Between the hot metal crown of an oven's hood and the knob that lifts it, this part keeps fingertips off the crown.

- The crown is flat to 107 mm across and may reach 140 °C in a fault.
- On it lies a heat-proof washer, 25 mm across and 1 mm thick, that carries this part.
- The knob stands on top. It bears on a central boss 16 mm across and on a ring from 29 to 36 mm across. Its head is 59 mm across and begins 27 mm above its foot.
- One M5 screw on the axis clamps the stack and carries the 1.9 kg hood.
- The knob's foot may be at most 10 mm above the washer.
- It is in full view and is wiped clean.
- 50,000 a year.

Fingers curl under the knob's head, so the cover has to reach well beyond it: I make it 100 mm across, just inside the crown's flat. Phenolic conducts little heat and does not soften at 140 °C, and it can be pressed to a finished surface.

The clamping force should not bend a thin disc. A solid hub, 16 mm across and 6 mm high, stands directly under the knob's boss and on the washer, so the screw's load goes straight through in compression. The bore clears an M5 screw.

Round the hub the underside is hollowed, leaving 2.5 mm of material over the hollow. This saves phenolic, evens the wall for curing and leaves little contact with the hot stack. The rim comes down to the level of the washer's top, so it hangs 1 mm clear of the crown. The upper face slopes gently to a rounded edge, and the mould parts at the sharp corner below it.

The part in CadQuery (millimetres):

```python
"""Collar."""

import cadquery as cq

m5_clear = 5.5
collar_d, collar_h, collar_wall, boss_d = 100, 6, 2.5, 16
stem_d = 37


def turned(*corners):
    """A solid about Z; each corner is (r, z) or (r, z, corner radius)."""
    points = [c[:2] for c in corners]
    profile = cq.Sketch().polygon(points + points[:1])
    for c in corners:
        if c[2:]:
            corner = cq.selectors.NearestToPointSelector((c[0], c[1], 0))
            profile = profile.reset().vertices(corner).fillet(c[2])
    return cq.Workplane("XZ").placeSketch(profile.reset()).revolve(360, (0, 0, 0), (0, 1, 0))


r, stem = collar_d / 2, stem_d / 2
collar = turned((m5_clear / 2 + 0.1, 0), (r, 0), (r - 0.2, 2.6, 1.8), (stem + 9, collar_h, 80), (m5_clear / 2, collar_h))
under = collar_h - collar_wall  # hollowed between rim and hub
collar = collar.cut(
    turned((boss_d / 2, 0), (boss_d / 2 + 0.2, under, 1), (stem + 9, under, 70), (r - 3.3, 0.7, 0.5), (r - 3, 0))
)

result = collar
```
